Gas leaves our crystal furnace through its lid, and a vacuum gauge has to stand above that. Design the upright that joins them, 30 a year.

Its foot is welded into a 28 mm hole in the stainless lid; the lid's top is 4 mm above the foot. Its head is butt-welded to a KF25 flange with a stub of 28 × 2 mm, 20 mm long. The gauge reaches 173 mm above that flange's face, and must stay within 324 mm of the foot to pass a doorway.

Two side connections with 14 mm spigots are welded in as well: the outlet valve to the left and a relief valve to the rear. The outlet valve's plug hangs 60 mm below its axis and must stay above the lid. Inside there is vacuum, or argon at 0.2 bar.

Both ends call for the same tube, so I take a length of standard 28 × 2 mm in 304. It welds to lid and flange without a step and needs no turning outside.

The length is 103 mm. With the flange's 20 mm stub and the gauge's 173 mm, the stack ends 296 mm above the foot, 28 mm inside the limit.

Both side holes are 14 mm and lie 78 mm up, a quarter turn apart. At that height the valve's plug ends 18 mm above the foot, so 14 mm above the lid. The holes' upper edge is still 18 mm below the flange weld, which leaves a plain ring of tube for the welding head.

The ends are faced square, because a butt weld through a 2 mm wall tolerates no gap. The holes are drilled in a jig, so the valves point the same way on every machine.

CAD program (OpenSCAD, mm):

```openscad
// Riser.

$fn = 96;

eps = 0.01;

LEFT = [0, -90, 0];
BACK = [-90, 0, 0];
KF_STUB = 20;
KF25_TUBE = 28;  // ISO 2861
KF25_BORE = 24;
RISER_Z = 1776;
RISER_TOP = 1899;
OUTLET_Z = 1854;
STUB_D = 14;

module drill(diameter, point, way, depth) {
    translate(point)
        rotate(way)
            cylinder(h = depth, d = diameter);
}

module sleeve(outside, inside, length) {
    difference() {
        cylinder(h = length, d = outside);
        translate([0, 0, -eps])
            cylinder(h = length + 2 * eps, d = inside);
    }
}

difference() {
    sleeve(KF25_TUBE, KF25_BORE, RISER_TOP - KF_STUB - RISER_Z);
    drill(STUB_D, [0, 0, OUTLET_Z - RISER_Z], LEFT, 20);
    drill(STUB_D, [0, 0, OUTLET_Z - RISER_Z], BACK, 20);  // for the relief valve
}
```
